Three rotating pieces of a flooded thruster motor need one part to join them: shaft, magnet can and propeller. It also passes the thrust to a bearing. We make 15,000 a year.

Set zero at the face that runs on the bearing's plastic flange, 9.5 mm across; plus is toward the propeller. The places below hold with this face 0.1 mm off the flange; forward thrust closes that end float.
- Shaft: its knurled seat is 4.03 across and ends at +9.65.
- Can: steel, 28 outside and 25 inside; its open end lies at +4.15.
- Windings: fixed, ending at -0.65, out to a radius of about 10.
- Propeller: a hollow hub, 30 outside and about 25.3 inside, with its rim at +5.15. Two feet rest at +9.65, and M2.5 screws on x ±9.4 reach 5 mm below them.

The torque is 0.19 N m at most, at up to 3,000 rpm. Thrust is about 15 N both ways; in reverse it pulls the bell off the bearing and the shaft must hold it. Water, salt and sand pass through.

Any runout here shakes the propeller, so nose, can seat, spigot and bore are turned in one holding. Anodised 6061 aluminium is light and stands the water, except where the knurled press fits break the anodising: there salt water and the stainless steel of can and shaft would eat it. Both fits must be pressed together with retaining compound, which keeps the water out.

The torque goes from can to propeller and not through the shaft. At the can's seat it is only 0.19/0.0125 = 15 N, which a knurled press fit of 0.04 mm carries over the 2.7 mm of length left between the lead-ins of bell and can. A collar 28 mm across stops the can at its end.

The bore for the shaft runs the full 9.65 mm, since reverse thrust pulls on this press fit. A nose 9 mm across bears forward thrust: 15 N on about 48 mm² is 0.3 MPa. The nose stands 0.65 mm proud, so the bell's underside clears the windings by 1.3 mm, and by 1.2 mm when forward thrust has closed the end float.

Ahead of the collar a 25 mm spigot, 4.7 mm long, centres the hub. Two M2.5 threads go right through, so they drain and can be tapped without a blind end.

The part in CadQuery (millimetres):

```python
"""Rotor bell. Joins shaft, can and propeller; the can's seat is knurled, and the nose bears forward thrust on the bearing's flange.

z counts from the motor's mounting face; the brief's zero, the face of the nose, lies at z = 23.35.
"""

import cadquery as cq

MOTOR_D = 28
BASE_TUBE = (10, 22.5)
SHAFT_D = 4
BUSH_FLANGE = (9.5, 0.75)
END_FLOAT = 0.1
PRESS = 0.04
CAN_BORE = 25
CAN_END = 27.5
BELL_NOSE_D, BELL_START, BELL_COLLAR, BELL_SPIGOT_D, BELL_END = 9, 24, 28.3, 25, 33
HUB_SCREW_R = 9.4

THRUST_FACE = BASE_TUBE[1] + BUSH_FLANGE[1] + END_FLOAT

bore, seat, rim, spigot = SHAFT_D / 2, (CAN_BORE + PRESS) / 2, MOTOR_D / 2, BELL_SPIGOT_D / 2
bell = (
    cq.Workplane("XZ")
    .polyline([
        (bore, THRUST_FACE),
        (BELL_NOSE_D / 2, THRUST_FACE),
        (BELL_NOSE_D / 2 + BELL_START - THRUST_FACE, BELL_START),
        (seat - 0.3, BELL_START),
        (seat, BELL_START + 0.5),
        (seat, CAN_END),
        (rim, CAN_END),
        (rim, BELL_COLLAR),
        (spigot, BELL_COLLAR),
        (spigot, BELL_END - 0.4),
        (spigot - 0.4, BELL_END),
        (bore + 0.3, BELL_END),
        (bore, BELL_END - 0.3),
    ])
    .close()
    .revolve(360, (0, 0, 0), (0, 1, 0))
    .faces(">Z")
    .workplane(origin=(0, 0, BELL_END))
    .pushPoints([(-HUB_SCREW_R, 0), (HUB_SCREW_R, 0)])
    .hole(2.5)
)

result = bell
```
